Cam tracks in a load lock tip a cassette nest up and down by followers on its sides. This part is the follower.

- Track: takes a follower 20.5 mm in diameter and 10 mm wide.
- Axle: a fixed steel sleeve, 7.9 mm across and 4.4 mm long. It stands on a boss 12 mm across, which rises 4.5 mm from the nest's side.
- An M5 screw holds the sleeve. Its head is 9.5 mm across and 2.75 mm high, and also keeps the follower on.
- Nothing may reach more than 7.4 mm outward from the boss's face.
- Load: 230 N if one follower carries a loaded nest alone (10.9 N m at 48 mm from the hinge). Movement is slow.
- No lubricant, no static charge, few particles: wafers are near.
- Vacuum to 0.01 mbar, 15 to 60 °C, wiped with alcohol.
- 600 a year, four in each handler.

A dry bearing in vacuum points to a plastic that runs on steel without grease. Static-dissipative PEEK does that and leads charge away. I turn the roller from rod and ream the bore.

The follower is 10 mm wide, but the sleeve is only 4.4 mm long. So both sides are recessed 3 mm, and a 4 mm web runs on the sleeve with 0.4 mm of end play. The inner recess is 13 mm across and goes over the boss. The outer one is 11 mm and takes the screw's head, which stands out by 0.15 mm at most, when the roller is pushed fully inward. Sunk in this way, the roller's outer face lies 7.2 mm from the boss, or 7.4 mm with its play.

The bore is 8 mm, 0.1 mm over the sleeve. The worst pressure in it is 230 / (8 × 4) = 7 MPa, which I accept for slow, dry running. The rim's edges are chamfered 0.8 mm.

The part in CadQuery (millimetres):

```python
"""Roller."""

import cadquery as cq

ROLLER_D, ROLLER_W, ROLLER_BOSS_D = 20.5, 10, 12
ROLLER_BORE = 8
ROLLER_SINK = 3

roller = (
    cq.Workplane("XY")
    .circle(ROLLER_D / 2)
    .extrude(ROLLER_W)
    .edges("%CIRCLE")
    .chamfer(0.8)
    .faces("<Z")
    .workplane()
    .hole(ROLLER_BOSS_D + 1, ROLLER_SINK)
    .faces(">Z")
    .workplane()
    .cboreHole(ROLLER_BORE, 11, ROLLER_SINK)  # its screw's head lies sunk
)

result = roller
```
